When the front rotors of our spraying drone pull, the roots of the left and right arms press toward each other inside a nylon frame. We want one part to carry that push across: up to 2.6 kN at full lift.

Datum: centreline, and the row of frame posts at y = 0, aft positive. All seats are level.

- Each arm root has M4 threads at x 150.9, y 18.1; 145.6, -17.0; 134.7, -11.9; 123.8, -6.8, and their mirror images.
- Frame posts for 2.9 mm screws: x ±20 and ±96.
- Hexagonal pillars, 5.5 mm across flats, pass upward at x ±48, y 0.
- The frame's walls are at x ±163 aft of the posts, and close in ahead of them to ±153 at y -26. Cables drop down aft of y 30.

The bay is damp at times. Yearly need: 3,000.

The push is straight and all the seats are level, so a flat plate does the job: 3 mm 6061-T6, laser cut and anodised against damp.

The weakest section is at a pillar hole. The plate is 51.5 mm wide there, less 8 mm for the hole: 2,600 / (43.5 × 3) = 20 MPa. Buckling matters more. Held only at the inner arm screws, 248 mm apart, a pinned strip this thin gives way at about 1.3 kN. Screwed to the four posts as well, its longest free span between them is 76 mm, good for about 14 kN.

The arm screws work in shear, so their holes are 4.3 mm, a fine clearance for M4. The post holes are 3.4 mm.

The plate is 321 mm wide at its aft edge, which leaves 2.5 mm to each wall. The aft edge stops at y 25.5, ahead of the cables. Corners have a 4 mm radius.

The part in build123d (millimetres):

```python
"""Front tie plate. The row of frame posts lies at y = -186 here, and the plate's underside at z = 0."""

import math
from functools import cache
from build123d import *

CLEAR_3 = 3.4
CLEAR_4 = 4.5
ARM_ANGLE = 25
ARM_ROOT_X = 218
FRONT_ROOT_Y, REAR_ROOT_Y = -218, 238
FRONT_ARM_Z, REAR_ARM_Z = 597, 655
TANG_SCREW_Y = 17
TONGUE_SCREWS = [(-82, TANG_SCREW_Y), *((x, -TANG_SCREW_Y) for x in (-72, -84, -96))]
TONGUE_HOLE = 4.3
TIE_THICK, TIE_CORNER = 3, 4  # a plate ties each pair of hinge pieces across the frame
FRONT_TIE_POSTS = [(20, -186), (96, -186)]
REAR_TIE_POSTS = [(58, 226)]
STANDOFFS = [(x, y) for x in (-48, 48) for y in (-248, -186)]
PLUG_Y = 228
PLUG_PIN_X = 14
PLUG_SCREW = 31
PLUG_BARREL = 16


def sin(degrees):
    return math.sin(math.radians(degrees))


def cos(degrees):
    return math.cos(math.radians(degrees))


def outline(points, plane=Plane.XY, radius=0.0):
    """A polygon on a plane, with its corners rounded."""
    area = sum(a[0] * b[1] - a[1] * b[0] for a, b in zip(points, [*points[1:], points[0]]))
    with BuildSketch(plane) as sketch:
        Polygon(*(points if area > 0 else points[::-1]), align=None)
        if radius:
            fillet(sketch.vertices(), radius)
    return sketch.sketch


def symmetric(half):
    """A closed outline from its right half."""
    return [*half, *((-x, y) for x, y in half[::-1] if x)]


def arm_place(sx, sy):
    """An arm's axes, with z up. sx: right 1, left -1. sy: rear 1, front -1."""
    root = (sx * ARM_ROOT_X, REAR_ROOT_Y, REAR_ARM_Z) if sy > 0 else (sx * ARM_ROOT_X, FRONT_ROOT_Y, FRONT_ARM_Z)
    return Location(Plane(root, x_dir=(sx * cos(ARM_ANGLE), sy * sin(ARM_ANGLE), 0), z_dir=(0, 0, 1)))


def spot(place, x=0.0, y=0.0, z=0.0):
    return (place * Pos(x, y, z)).position


def tie_screws(sy):
    return [(p.X, p.Y) for sx in (1, -1) for x, y in TONGUE_SCREWS for p in [spot(arm_place(sx, sy), x, -sx * sy * y)]]


def both_sides(points):
    return [(s * x, y) for x, y in points for s in (1, -1)]


FRONT_TIE_PLAN = symmetric([(149, -212), (160.5, -180), (160.5, -160.5)])


def tie_holes(sy):
    """x, y and diameter."""
    posts = [(x, y, CLEAR_3) for x, y in both_sides(FRONT_TIE_POSTS if sy < 0 else REAR_TIE_POSTS)]
    others = [(x, y, 8) for x, y in STANDOFFS if y > FRONT_TIE_PLAN[0][1]] if sy < 0 else [(s * x, PLUG_Y, d) for s in (1, -1) for x, d in ((PLUG_PIN_X, PLUG_BARREL + 1), (PLUG_SCREW, CLEAR_4))]
    return [*((x, y, TONGUE_HOLE) for x, y in tie_screws(sy)), *posts, *others]


def tie_plate(sy, plan):
    """Screwed on the upper tongues of two hinge pieces, it takes the push of the rotors' lift."""
    with BuildPart() as plate:
        with BuildSketch():
            add(outline(plan, radius=TIE_CORNER))
            for x, y, d in tie_holes(sy):
                with Locations((x, y)):
                    Circle(d / 2, mode=Mode.SUBTRACT)
        extrude(amount=TIE_THICK)
    return plate.part


@cache
def make_front_tie_plate():
    return tie_plate(-1, FRONT_TIE_PLAN)


result = make_front_tie_plate()
```
